- Keeps two light sensors pressed up against the underside of a flat steel plate, so that they look out through its windows.
- Datum: the plate's underside is z 0; u and v run along and across it from its centre.
- Each sensor is 32 mm along u, 14 mm along v and 17 mm deep, and weighs 12 g. Their centres are at (3,−10) and (−3,10).
- Leads leave straight down, 10 mm from each sensor's centre toward negative u. They are up to 4 mm thick.
- Two M3 screws come down through the plate at (±39,0). Nobody can reach a loose nut from below.
- Bumps and vibration from a vehicle on steel rails; indoors, dusty.
- 400 a year.

The sensors need holding from below and at their ends, and the plate already holds their heads. A hat section in 2 mm S235 does that: laser-cut, four folds, zinc-plated.

A pocket 17 mm deep, the same as the sensors, presses nothing against the plate: folding holds that depth to about ±0.3 mm, and a pocket on the deep side lets them rattle. So the pocket is 18 mm deep, with a 1.5 mm foam pad stuck to its floor, holed for the leads, which the screws squeeze to 1 mm. The folds may make that 0.7 to 1.3 mm, and the pad still presses. Inside, the pocket is 42 mm long where the staggered pair takes 38 mm. The 2 mm left at each end clears the inside radius of the bends, which would otherwise lift a sensor's corner. It is 39 mm wide and covers both bodies, which reach to v ±17.

Two 6.5 mm holes in the floor, at (−7,−10) and (−13,10), let the leads straight out. The flanges run to u ±45 and have 4.2 mm holes for self-clinching M3 nuts, so the screws go in from above with nothing to hold underneath.

CAD program (CadQuery, mm):

```python
"""Top holder."""

import cadquery as cq

EYE = (32, 14, 17)
FOAM_ROOM = 1  # under the sensors, for a 1.5 mm foam pad that presses them up against the plate
SHEET_T, HOLDER_END = 2, 6
TOP_WINDOW = (66, 39)
TOP_EYES = [(3, -10), (-3, 10)]
TOP_SCREW_X = 39
CLINCH = {3: (4.2, 6.3, 1.5), 4: (5.4, 7.9, 2), 5: (6.4, 8.7, 2)}  # self-clinching nuts: hole, body and height

EYE_LEAD = -10  # where a lead leaves, along u from its sensor's centre
TOP_SCREWS = [(-TOP_SCREW_X, 0), (TOP_SCREW_X, 0)]
eyes = TOP_EYES
screws = TOP_SCREWS
width = TOP_WINDOW[1]

half, end, deep = max(eyes)[0] + EYE[0] / 2 + SHEET_T, max(screws)[0] + HOLDER_END, EYE[2] + FOAM_ROOM


def bends(*corners):
    """Picks the edges across the sheet at corners (x, z), on both sides of the middle."""
    return lambda edge: (round(abs(edge.Center().x), 3), round(edge.Center().z, 3)) in corners


# the sheet's section, bent at an inside radius of one thickness
holder = (
    cq.Workplane("XZ")
    .polyline([
        (end, 0), (half, 0), (half, -deep), (-half, -deep), (-half, 0), (-end, 0),
        (-end, -SHEET_T), (-half - SHEET_T, -SHEET_T), (-half - SHEET_T, -deep - SHEET_T),
        (half + SHEET_T, -deep - SHEET_T), (half + SHEET_T, -SHEET_T), (end, -SHEET_T),
    ])
    .close()
    .extrude(width / 2, both=True)
)
holder = holder.edges("|Y").filter(bends((half, -deep), (half + SHEET_T, -SHEET_T))).fillet(SHEET_T)
holder = holder.edges("|Y").filter(bends((half, 0), (half + SHEET_T, -deep - SHEET_T))).fillet(2 * SHEET_T)

leads = (
    cq.Workplane("XY", origin=(0, 0, -deep))
    .pushPoints([(u + EYE_LEAD, v) for u, v in eyes])
    .circle(6.5 / 2)
    .extrude(-SHEET_T)
)
nuts = cq.Workplane("XY").pushPoints(screws).circle(CLINCH[3][0] / 2).extrude(-SHEET_T)

result = holder.cut(leads).cut(nuts)
```
